This screw turns at 135 rpm in an electric push rod; it must move a non-turning bronze nut at 9 mm/s and hold 3 kN either way with the drive off, while a clutch admits up to 10 N m, or 5.7 kN. Measured forward from the drive wheel's mid-plane, two taper roller bearings of 15 mm bore end at -22.5 and 33 mm and clamp the wheel's hub (key 5 × 5 × 20, centred on 0) by a 2 mm washer and two M12 × 1 nuts, 6 mm each, in a pocket ending at -38; a 20 mm lip seal rubs at 37. The nut, 45 mm long and threaded to suit, runs with its rear face from 42 to 302, and at 347 a stop with a recess 14 across and 2 deep is held by an M8 screw, all inside a rod of 24 mm bore. We need 400 a year.

Speed sets the lead: 9 / (135 / 60) = 4 mm. Tr 20 × 4 fits the 24 mm bore, and its lead angle of 4.05° lies below the 7.1° friction angle at a friction of 0.12, so it holds without a brake.

It is turned from C45, the keyway is milled 3 mm deep, and the seats are ground. Nothing behind 33 mm is thicker than the 15 mm seat, so bearings and hub go on from the rear, up to a shoulder there. The seal land is 19.9 mm. A groove 15 across and 8 long lets the threading tool run out before the land.

In a pull the lock nuts carry the thrust, so the weakest section is the 10.4 mm groove beside their thread: 5,700 / 85 mm² = 67 MPa, before preload. The tip has a 2 mm long spigot that centres the stop, and an M8 thread 20 deep.

CAD program (CadQuery, mm):

```python
"""Lead screw."""

from math import hypot, radians, tan
import cadquery as cq

LEAD_IN = 0.5  # chamfer of bores and spigots
CENTRE_D = 3.5  # 60 degree centre holes
SLIP = 0.04  # play of a pilot, off the shaft
TIGHT = 0.01
COARSE = {3: 0.5, 4: 0.7, 5: 0.8, 6: 1, 8: 1.25, 12: 1.75}  # pitches
STROKE = 250  # between the places where the nut comes to rest in service
OVERRUN = 5  # on from there to each hard stop
HUB_REAR = -11.5
HUB_FRONT = 22
KEY_W = 5
KEY_L = 20
KEY_SHAFT = 3
TAPER_D = 15
TAPER_CONE = 11
REAR_CONE_Y, FRONT_CONE_Y = HUB_REAR - TAPER_CONE, HUB_FRONT + TAPER_CONE  # the small faces of the two cones
TUBE_Y = 42
SCREW_D, SCREW_LEAD, SCREW_ROOT, SCREW_FLANK = 20, 4, 15.5, 15  # Tr 20 x 4, ISO 2904
FLANK_PLAY = 0.1
SCREW_GAP = SCREW_LEAD / 2 + FLANK_PLAY - (SCREW_D - SCREW_LEAD / 2 - SCREW_ROOT) * tan(radians(SCREW_FLANK))  # at the root
LOCK_NUT = 12
SCREW_TAIL = -37
LAND_D = SCREW_D - 0.1  # h11, ground for the seal
RUNOUT_Y, RUNOUT_L, RUNOUT_D = 40, 8, 15
NUT_Y = TUBE_Y + OVERRUN
NUT_L = 45
STOP_Y = NUT_Y + NUT_L + STROKE + OVERRUN  # where the thread ends
STOP_PILOT = 14
STOP_RECESS = 2
END_SCREW = 8
END_TAP = 20


def broken(*corners):
    """A closed outline; a corner (a, b, c) is chamfered by c."""
    out = []
    for k, corner in enumerate(corners):
        if len(corner) == 2:
            out.append(corner)
            continue
        a, b, c = corner
        for other in (corners[k - 1], corners[(k + 1) % len(corners)]):
            far = hypot(other[0] - a, other[1] - b)
            out.append((a + (other[0] - a) * c / far, b + (other[1] - b) * c / far))
    return out


def half_section(outline):
    """The sketch of a turned piece from (diameter, z) corners, with their chamfers."""
    return cq.Workplane("XZ").polyline(radial(outline)).close()


def radial(outline):
    return broken(*[(d / 2, *rest) for d, *rest in outline])


def centre_hole(z):
    return [(0, z + CENTRE_D / 2 / tan(radians(30))), (CENTRE_D, z)]


def groove_turn(root_r, mouth_r, root_w, flank, lead):
    """One turn of a right-handed trapezoidal groove, centred on +x at z = 0."""
    mouth_w = root_w + 2 * abs(mouth_r - root_r) * tan(radians(flank))
    path = cq.Workplane(obj=cq.Wire.makeHelix(lead, lead, root_r))
    return (
        cq.Workplane("XZ")
        .polyline([(root_r, -root_w / 2), (mouth_r, -mouth_w / 2), (mouth_r, mouth_w / 2), (root_r, root_w / 2)])
        .close()
        .sweep(path, isFrenet=True)
    )


THREAD_Y, TIP_Y = RUNOUT_Y + RUNOUT_L, STOP_Y + STOP_RECESS
SCREW_GROOVE_Y = NUT_Y - SCREW_LEAD / 2  # a groove lies on +x here, and every lead after it
SCREW = [*centre_hole(SCREW_TAIL), (LOCK_NUT, SCREW_TAIL, 0.7), (LOCK_NUT, REAR_CONE_Y), (LOCK_NUT - 1.6, REAR_CONE_Y), (LOCK_NUT - 1.6, REAR_CONE_Y + 2),
         (TAPER_D + TIGHT, REAR_CONE_Y + 2, LEAD_IN), (TAPER_D + TIGHT, FRONT_CONE_Y), (LAND_D, FRONT_CONE_Y, 0.3), (LAND_D, RUNOUT_Y), (RUNOUT_D, RUNOUT_Y), (RUNOUT_D, THREAD_Y),
         (SCREW_D, THREAD_Y), (SCREW_D, STOP_Y, 2), (STOP_PILOT - SLIP, STOP_Y), (STOP_PILOT - SLIP, TIP_Y, 0.3), (END_SCREW, TIP_Y, LEAD_IN),
         (END_SCREW, TIP_Y - END_TAP), (END_SCREW - COARSE[END_SCREW], TIP_Y - END_TAP), (0, TIP_Y - END_TAP - 2)]

blank = half_section(SCREW).revolve(360, (0, 0, 0), (0, 1, 0))

turn = groove_turn(SCREW_ROOT / 2, SCREW_D / 2 + 0.2, SCREW_GAP, SCREW_FLANK, SCREW_LEAD).val()
turns = [
    turn.moved(cq.Location((0, 0, SCREW_GROOVE_Y + SCREW_LEAD * (k + 0.25)), (0, 0, 1), 90))
    for k in range(round((STOP_Y - SCREW_GROOVE_Y) / SCREW_LEAD) + 1)
]
screw = cq.Workplane(obj=blank.val().cut(*turns))

keyway = cq.Workplane("YZ").workplane(offset=TAPER_D / 2 - KEY_SHAFT).slot2D(KEY_L, KEY_W, 90).extrude(KEY_W)

result = screw.cut(keyway)
```
